Hold a magnetic reader beside the encoder ring on a boat's steering shaft.

Heights are from the plywood shelf, distances from the shaft's axis. The ring is 81.5 mm across, and its rim lies at 78 to 88 mm. The reader weighs 32 g and is 35 mm wide, 25 deep and 10 thick. It should sit level with the rim, 0.7 mm away; its own slots allow for setting. Two M3 screws come down through it, 28 mm apart and 17 mm behind its front face.

The tiller's hub turns beneath, sweeping a radius of 52 mm up to a height of 68 mm. Its arm reaches 124 mm forward and its tail 135 mm aft, no higher than the hub, and both swing up to 47° to either side. Fix the part to the shelf outside all that, square to port of the shaft, with wood screws driven from above. The space is damp and salty. Two a year.

The reader has to reach in over the tiller from a foot that stands outside its sweep. That makes a Z: foot, upright and arm, in one strip of 3 mm aluminium 5052-H32, cut by laser and bent twice. This alloy bends well and stands salt air; it is anodised after tumbling.

The upright's near face is 80.5 mm from the axis, 28 mm clear of the hub. The tiller's arm and tail reach further out than that, but to port even the tiller's arm at full swing stays about 25 mm from the upright's edge. The top of the bracket's arm is 78 mm above the shelf, level with the underside of the rim, so the reader lies flat on it at the right height. Its underside, at 75 mm, passes 7 mm over the tiller.

The arm starts 45 mm from the axis, so the reader's front stands out past it toward the ring. Two M3 threads, 28 mm apart, hold the reader.

The strip is 44 mm wide, to suit the 35 mm reader. The foot points outward, where a screwdriver reaches it, and has two countersunk holes for 4 mm screws.

CAD program (FreeCAD, mm):

```python
"""Reader bracket."""

import FreeCAD as App
import Part
from FreeCAD import Vector

BOTTOM_Z = 500
SHELF_Z = 795
TRUNK_L = 307
TRUNK_FLANGE = (110, 5)
TRUNK_BED = 2
WASHER_T = 4
COLLAR_T = 14
TILLER_H = 45
RING_D = 81.5
RING_T = 10
RING_TALL = 18
RING_GAP = 0.7
RING_RISE = 2
READER_PITCH = 28
READER_SCREW = 17
BRACKET_T, BRACKET_R, BRACKET_W, BRACKET_TIP, BRACKET_LEG, BRACKET_TOE, BRACKET_SCREWS = 3, 4, 44, 45, 82, 122, (107, 24)
TRUNK_Z = BOTTOM_Z - TRUNK_BED - TRUNK_FLANGE[1]
TRUNK_TOP = TRUNK_Z + TRUNK_L
TILLER_Z = TRUNK_TOP + WASHER_T + COLLAR_T
RING_Z = TILLER_Z + TILLER_H + RING_RISE
READER_Z = RING_Z + RING_TALL - RING_T
READER_FACE = RING_D / 2 + RING_GAP
BRACKET_FEET = [(BRACKET_SCREWS[0], y * BRACKET_SCREWS[1] / 2) for y in (-1, 1)]


def round_bends(shape, corners, radius):
    """Round the edges across the strip that pass through `corners` (x, z)."""
    points = [Vector(x, 0, z) for x, z in corners]
    edges = [e for e in shape.Edges
             if any(e.CenterOfMass.distanceToPoint(p) < 0.01 for p in points)]
    return shape.makeFillet(radius, edges)


def reader_screws():
    return [(READER_FACE + READER_SCREW, y * READER_PITCH / 2) for y in (-1, 1)]


high = READER_Z - SHELF_Z
back, front = BRACKET_LEG - BRACKET_T / 2, BRACKET_LEG + BRACKET_T / 2
outline = [
    (BRACKET_TIP, high),
    (front, high),
    (front, BRACKET_T),
    (BRACKET_TOE, BRACKET_T),
    (BRACKET_TOE, 0),
    (back, 0),
    (back, high - BRACKET_T),
    (BRACKET_TIP, high - BRACKET_T),
]
profile = Part.makePolygon([Vector(x, -BRACKET_W / 2, z) for x, z in outline + outline[:1]])
bracket = Part.Face(profile).extrude(Vector(0, BRACKET_W, 0))
bracket = round_bends(bracket, [(back, high - BRACKET_T), (front, BRACKET_T)], BRACKET_R)
bracket = round_bends(bracket, [(front, high), (back, 0)], BRACKET_R + BRACKET_T)

for x, y in reader_screws():
    bracket = bracket.cut(Part.makeCylinder(3 / 2, BRACKET_T + 2, Vector(x, y, high - BRACKET_T - 1)))

sink = (8 - 4.5) / 2  # depth of a 90 degree countersink
for x, y in BRACKET_FEET:
    bracket = bracket.cut(Part.makeCylinder(4.5 / 2, BRACKET_T + 2, Vector(x, y, -1)))
    bracket = bracket.cut(Part.makeCone(4.5 / 2, 8 / 2, sink, Vector(x, y, BRACKET_T - sink)))

result = bracket
Part.show(result)
```
